Two a year: the floor in the beam's nose that holds the upper bearing of the arm's slewing column.

Datum: the column's axis, at the floor's upper face; x is forward, y to port. The floor lies between two aluminium side frames, 427.3 mm apart, that end at x = 20. From there a round nose band of 220 mm inner radius encloses it. There is room aft to x = −550.

- The bearing has a 60 mm spigot and four M8 screws on a 43 mm radius, at 45°.
- A power pack hangs below, centred at x = −415, on M6 screws 140 mm apart lengthwise and 226 mm across.
- Two 8 mm hoses with their fittings pass at (−260, −110).
- A ram's anchor, welded on at (−277, 55), pulls toward or away from the bearing with 4.6 kN, 57 mm above the floor. A 160 mm rib, welded on too, runs forward from its foot.
- A closed drum, 374 mm inside, is welded beneath, round the axis. It floods and must not trap air.

The ram's pull runs from its anchor to the bearing, so I keep both on one plate and the force stays in it. As it acts 57 mm above the floor, it also bends the plate, with 4.6 kN × 57 mm = 262 N m; the anchor and its rib spread that over 200 mm of plate. The plate is 9.53 mm 5052, which welds to the frames and gives the bearing's M8 screws more than a diameter of thread without nuts that nobody could reach.

Its outline is 427.1 mm wide, 0.2 under the frames' gap, and ends in a half circle that keeps 6 mm from the nose band. Aft it runs to x = −525, far enough to carry the whole power pack.

The bearing's hole is 60.4 mm. The hose hole is 60 mm, so fittings pass without being taken off. Four 24 mm holes on a 160 mm radius open the drum's top, because trapped air would upset the boat's trim. Everything is laser-cut in one setting, then the threads are tapped.

CAD program (build123d, mm):

```python
"""Nose floor. The column's axis stands at x = 1585 here, not at x = 0; z = 0 is the upper face."""

from collections import namedtuple
from math import cos, radians, sin, tan
from build123d import *

FRAME = 6.35
PLATE = 9.53
FIT = 0.2
BEAM_HALF = 220
BEAM_IN = BEAM_HALF - FRAME
AIR_HOLE = 12
NOSE_X = 1605
NOSE_FLOOR_AFT = 1060
FORE_PACK_X = 1170
PACK_HOLES = (140, 226)
BUSH_SPIGOT = 60
BUSH_SCREW_R = 43
ARM_X = 1585
DRUM_R = 190
Via = namedtuple("Via", "u v")  # a point that an arc passes on its way between two corners
SIDES = (-1, 1)  # starboard, port


def outline(*corners, bevel=False):
    """A face through corners (u, v). A third number rounds that corner, or chamfers it with bevel."""
    points, ends, edges = [Vector(c[0], c[1]) for c in corners], [], []
    for k, (corner, p) in enumerate(zip(corners, points)):
        if len(corner) == 2:
            ends.append((p, p))
            continue
        a, b = (points[k - 1] - p).normalized(), (points[(k + 1) % len(points)] - p).normalized()
        half = radians(a.get_angle(b)) / 2
        back = corner[2] if bevel else corner[2] / tan(half)
        ends.append((p + a * back, p + b * back))
    for k, corner in enumerate(corners):
        (start, end), after = ends[k], (k + 1) % len(corners)
        if isinstance(corner, Via):
            edges.append(Edge.make_three_point_arc(ends[k - 1][1], start, ends[after][0]))
            continue
        if len(corner) == 3:
            edges.append(Edge.make_line(start, end) if bevel else Edge.make_tangent_arc(start, points[k] - start, end))
        if not isinstance(corners[after], Via) and (ends[after][0] - end).length > 1e-6:
            edges.append(Edge.make_line(end, ends[after][0]))
    return Face(Wire(edges))


def polar(r, angle, about=(0, 0)):
    return about[0] + r * cos(radians(angle)), about[1] + r * sin(radians(angle))


def circle_of(r, count, start=0, about=(0, 0)):
    return [polar(r, start + 360 * k / count, about) for k in range(count)]


def corners_of(length, width, about=(0, 0)):
    return [(about[0] + a * length / 2, about[1] + b * width / 2) for a in SIDES for b in SIDES]


def holes(d, *points):
    with Locations(*points):
        Circle(d / 2, mode=Mode.SUBTRACT)


BUSH_SCREWS = circle_of(BUSH_SCREW_R, 4, 45)


def bush_seat(about, screw_hole=8):
    holes(BUSH_SPIGOT + 0.4, about)
    holes(screw_hole, *[(about[0] + x, about[1] + y) for x, y in BUSH_SCREWS])


SLEW_WAY = (1325, -110)


def nose_plan(aft, half):
    return outline((aft, half), (aft, -half), (NOSE_X, -half), Via(NOSE_X + half, 0), (NOSE_X, half))


with BuildPart() as floor:
    with BuildSketch():
        add(nose_plan(NOSE_FLOOR_AFT, BEAM_IN - FIT / 2))
        bush_seat((ARM_X, 0))
        holes(6, *corners_of(*PACK_HOLES, (FORE_PACK_X, 0)))
        holes(60, SLEW_WAY)
        holes(2 * AIR_HOLE, *circle_of(DRUM_R - 30, 4, 45, (ARM_X, 0)))
    extrude(amount=-PLATE)

result = floor.part
```
